Please design the floor of the sheet box that protects a rotary table's tilt motor, belt and air valves from coolant, together with the narrow wall that closes the belt space next to the cradle.

Measure from the point where the tilt axis leaves the drive upright's outer face. The upright runs 115 mm back from there, its rear side is 87.5 mm behind the axis, and the belt runs along that side. Beyond the upright's inner face the cradle swings. The motor's underside is 112 mm below the axis.

A bent hood closes the box. Its outer end stands 151 to 153 mm outward and reaches down to 122.3 mm below the axis. Its roof's underside is 89.7 mm above. Lid frames close the front, 116 mm before the axis, and the rear, 144 mm behind it.

The valve block weighs 160 g. Its centre is 128 mm outward and 42 mm in front of the axis. From front to back it has M4 threads at ±25 mm and air ports at ±10 mm, all underneath. Next to the block, the port fittings are up to 15 mm across. Moisture must be able to run out. We make 300 boxes a year.

Floor and belt-space wall meet at the lowest inner corner, where coolant running down the wall would meet a seam. I bend them from one laser-cut piece of 2 mm DC01 steel, with a 2 mm inside radius. The box is powder coated after welding.

The floor is 260 mm wide between the lid frames and lies 10 mm below the motor. Its outer edge is flush with the hood's end, which stands on it. Beside the upright only a strip 56 mm wide remains, 0.5 mm off the casting. The wall rises from the end of this strip to the hood's roof. Its far face is 114 mm back, 1 mm short of the upright's inner face, so it stays out of the cradle's way.

The valve block is screwed down through two 4.5 mm holes. Two 16 mm holes let its fittings tighten against the block itself. Supply and exhaust thus stay below the box. A 3 mm hole in the floor is the drain.

CAD program (build123d, mm):

```python
"""Motor box tray. x runs along the tilt axis toward the cradle, y to the rear, z up.
The point where the tilt axis leaves the drive upright's outer face is at (-397, 0, 241.3)."""

from dataclasses import dataclass
from build123d import *

HALF, INNER, LENGTH = 87.5, 282, 115                     # castings' half width; uprights' inner face and length
OUTER, JOINT_Z, TOP_Z = INNER + LENGTH, 117, 333
BOX_T = 2
FRAME_T = 4
BOX_END = -550
BOX_FRONT = -120
BOX_REAR = 148
VALVE_X = -525
VALVE_Y = -42
PORT_SEAT = 16
Z = Vector(0, 0, 1)
G18, G14, G12 = 9.73, 13.16, 20.96                       # pipe threads G1/8, G1/4, G1/2
PITCH = {3: 0.5, 4: 0.7, 5: 0.8, 6: 1, 8: 1.25, 10: 1.5, G18: 0.907, G14: 1.337, G12: 1.814}
CLEAR = {3: 3.2, 4: 4.5, 5: 5.5, 6: 6.6, 8: 9, 10: 11}


@dataclass
class Holes:
    """Like holes: mouths, the way out of the metal, diameter and depth; thread length, counterbore (d, depth)."""
    at: list
    out: Vector
    d: float
    depth: float
    thread: float = 0
    seat: tuple = ()
    ream: bool = False
    fine: float = 0

    @property
    def pitch(self):
        return self.fine or PITCH[self.d]

    @property
    def drill(self):
        core = self.d - self.pitch if self.thread else self.d
        return core if self.ream else round(core + 0.01, 1) if core < 13 else round(2 * core) / 2

    def places(self, lift=0):
        return [Plane(Vector(p) + self.out * lift, z_dir=self.out).location for p in self.at]

    def through(self, thickness, seat=(), gap=0):
        """The clearance holes of the piece that is screwed on here."""
        return Holes([Vector(p) + self.out * (gap + thickness) for p in self.at], self.out, CLEAR[self.d], thickness, seat=seat)


def both(*values):
    return [s * v for v in values for s in (-1, 1)]


VALVE_TAPS = Holes([(0, y, 0) for y in both(25)], -Z, 4, 9)
VALVE_PORTS = Holes([(0, y, 0) for y in both(10)], -Z, G18, 10)   # supply and exhaust, both through the floor of the box


def drill(*patterns):
    cutters = []
    for h in patterns:
        tool = Solid.make_cylinder(h.drill / 2, h.depth, Plane((0, 0, 0), z_dir=-Z))
        for d, depth in ([(h.d, h.thread)] if h.thread else []) + ([h.seat] if h.seat else []):
            tool += Solid.make_cylinder(d / 2, depth, Plane((0, 0, 0), z_dir=-Z))
        cutters += [tool.moved(place) for place in h.places()]
    add(cutters, mode=Mode.SUBTRACT)


@dataclass
class Fold:
    """Sheet bent with an inside radius of one thickness: its middle line on a plane, and its width."""
    plane: Plane
    line: list
    thickness: float
    width: float

    def solid(self):
        with BuildPart(mode=Mode.PRIVATE) as p:
            with BuildSketch(self.plane):
                with BuildLine(mode=Mode.PRIVATE) as middle:
                    FilletPolyline(self.line, radius=1.5 * self.thickness)
                trace(middle.edges(), self.thickness)
            extrude(amount=self.width, dir=self.plane.z_dir)
        return p.part


BOX_WIDE = BOX_REAR - BOX_FRONT - 2 * FRAME_T
MID = BOX_T / 2
BOX_PLANE = Plane.XZ.offset(FRAME_T - BOX_REAR)
BOX_TRAY = Fold(BOX_PLANE, [(BOX_END, JOINT_Z + MID), (-INNER - 1 - MID, JOINT_Z + MID), (-INNER - 1 - MID, TOP_Z - BOX_T)], BOX_T, BOX_WIDE)


def round_housing(fold):
    with BuildPart() as p:
        add(fold.solid())
        with Locations((-OUTER, HALF + 0.5, 0)):
            Box(200, 400, 400, align=(Align.MIN, Align.MAX, Align.MIN), mode=Mode.SUBTRACT)
    return p.part


with BuildPart() as p:
    add(round_housing(BOX_TRAY))
    for d, places in ((CLEAR[4], VALVE_TAPS.at), (PORT_SEAT, VALVE_PORTS.at), (3, [(0, 60, 0)])):   # the last is a drain
        drill(Holes([Vector(VALVE_X, VALVE_Y, JOINT_Z) + q for q in places], -Z, d, BOX_T))

result = p.part
```
